The top plate of a six-rotor drone's centre frame ties six arm clamps together; each arm brings up to 97 N m. From the centre (x, y), the clamps stand every 60 degrees from x, each with M4 bolts at 146 and 182 mm out, 24.5 either side. Four upright webs, 2 mm thick, cross the radii at 30, 150, 210 and 330 degrees, 175 out, each with three 14 mm tabs 48 apart. A battery tray, 206 x 158, lifts out at (0, 25), and a 50 x 22 fuse below (89, 50) is serviced from above. The plate also carries battery sockets, 16 x 32, at (140, ±56) with M3 screws 21 either side; a radio on M3 at (±37, 138); 6 mm dampers at (±44, -78) and (±44, -122); grommets for 30 and 12 mm holes at (0, -150) and (0, 168); and 2.5 mm cords at (±106, -95). The shell leaves a 199 mm radius.

The arms' moments reach this plate as pull and push in its own plane, so flat sheet does the work: 2 mm 6061-T6, laser-cut and anodised. The outline joins the clamps with straight edges and stays inside a 193 mm radius.

The battery well is 209 x 164 mm, which leaves the tray 1.5 mm at each end and 3 mm at each side. Its corners have a 12 mm radius, because a sharp corner would concentrate the stress. A notch widens the well to x = 116, clear of the fuse's end at 114.

The web slots are 0.25 mm larger than the tabs. Clamp bolts get 4.5 mm holes. Sockets and radio are screwed into clinch nuts, whose 4.2 mm seats are drilled after cutting, so nobody needs to hold a nut underneath. Three 40 mm holes complete the plate.

The part in CadQuery (millimetres):

```python
"""Upper plate."""

import math
import cadquery as cq

ARMS = 6
CLINCH_HOLE = 4.2
STAY_X = 106
STAY_HOLE = 3
STAY_FOOT_Y = -95
PLATE_T, PLATE_R, PLATE_FLAT = 2, 190, 32
CLAMP_R = 164
CLAMP_HOLES = [(sx * 18, sy * 24.5) for sx in (-1, 1) for sy in (1, -1)]
WEB_R = 175
WEB_ANGLES = (30, 150, 210, 330)
WEB_TAB, WEB_TABS, TAB_PLAY = 14, (-48, 0, 48), 0.25
WELL, WELL_Y, FUSE_NOTCH = (209, 164), 25, (54, 28, 5)
FUSE_AT = (89, 50)
PLUG_AT = [(140, 56), (140, -56)]
PLUG_SIZE = (16, 32)
PLUG_SCREW_Y = 21
PILOT_Y = -100
DAMPERS = [(sx * 44, sy * 22) for sx in (1, -1) for sy in (1, -1)]
RADIO_Y = 138
RADIO_SCREW_X = 37
LARGE_GROMMET, SMALL_GROMMET = (30, 24), (12, 7)  # hole and bore; for 2 mm walls
LOOM_HOLE, AERIAL_HOLE = (0, -150), (0, 168)
SIDES = (1, -1)


def polar(r, angle):
    return r * math.cos(math.radians(angle)), r * math.sin(math.radians(angle))


def turned(point, angle):
    """A point of a plane, turned anticlockwise."""
    c, s = polar(1, angle)
    u, v = point
    return c * u - s * v, s * u + c * v


def rounded(places, width, height, r):
    """Plate-thick blocks with rounded corners, at points of the plan."""
    return cq.Workplane("XY").pushPoints(places).rect(width, height).extrude(PLATE_T).edges("|Z").fillet(r)


CLAMP_BOLTS = [turned((CLAMP_R + x, y), 60 * k) for k in range(ARMS) for x, y in CLAMP_HOLES]
UPPER_NUTS = [(x, y + s * PLUG_SCREW_Y) for x, y in PLUG_AT for s in SIDES] + [(s * RADIO_SCREW_X, RADIO_Y) for s in SIDES]


def plate_blank():
    """With the slots for the webs' tabs."""
    blank = (
        cq.Workplane("XY")
        .polyline([turned((PLATE_R, s * PLATE_FLAT), 60 * k) for k in range(ARMS) for s in (-1, 1)])
        .close()
        .extrude(PLATE_T)
        .edges("|Z")
        .fillet(6)
    )
    slots = (
        cq.Workplane("XY")
        .pushPoints([(WEB_R, along) for along in WEB_TABS])
        .rect(PLATE_T + TAB_PLAY, WEB_TAB + TAB_PLAY)
        .extrude(PLATE_T)
    )
    for angle in WEB_ANGLES:
        blank = blank.cut(slots.rotate((0, 0, 0), (0, 0, 1), angle))
    return blank


plate = (
    plate_blank()
    .cut(rounded([(0, WELL_Y)], *WELL, 12))
    .cut(rounded([FUSE_AT], *FUSE_NOTCH))  # the fuse's cover and both its bolts are open from above
    .cut(rounded(PLUG_AT, PLUG_SIZE[0] + 0.4, PLUG_SIZE[1] + 0.4, 0.5))
)

for places, d in [
    ([LOOM_HOLE], LARGE_GROMMET[0]),
    ([AERIAL_HOLE], SMALL_GROMMET[0]),
    ([(-130, -72), (-130, 72), (0, PILOT_Y)], 40),
    (CLAMP_BOLTS, 4.5),
    ([(x, PILOT_Y + y) for x, y in DAMPERS], 6),
    (UPPER_NUTS, CLINCH_HOLE),
    ([(s * STAY_X, STAY_FOOT_Y) for s in SIDES], STAY_HOLE),
]:
    plate = plate.cut(cq.Workplane("XY").pushPoints(places).circle(d / 2).extrude(PLATE_T))

result = plate
```
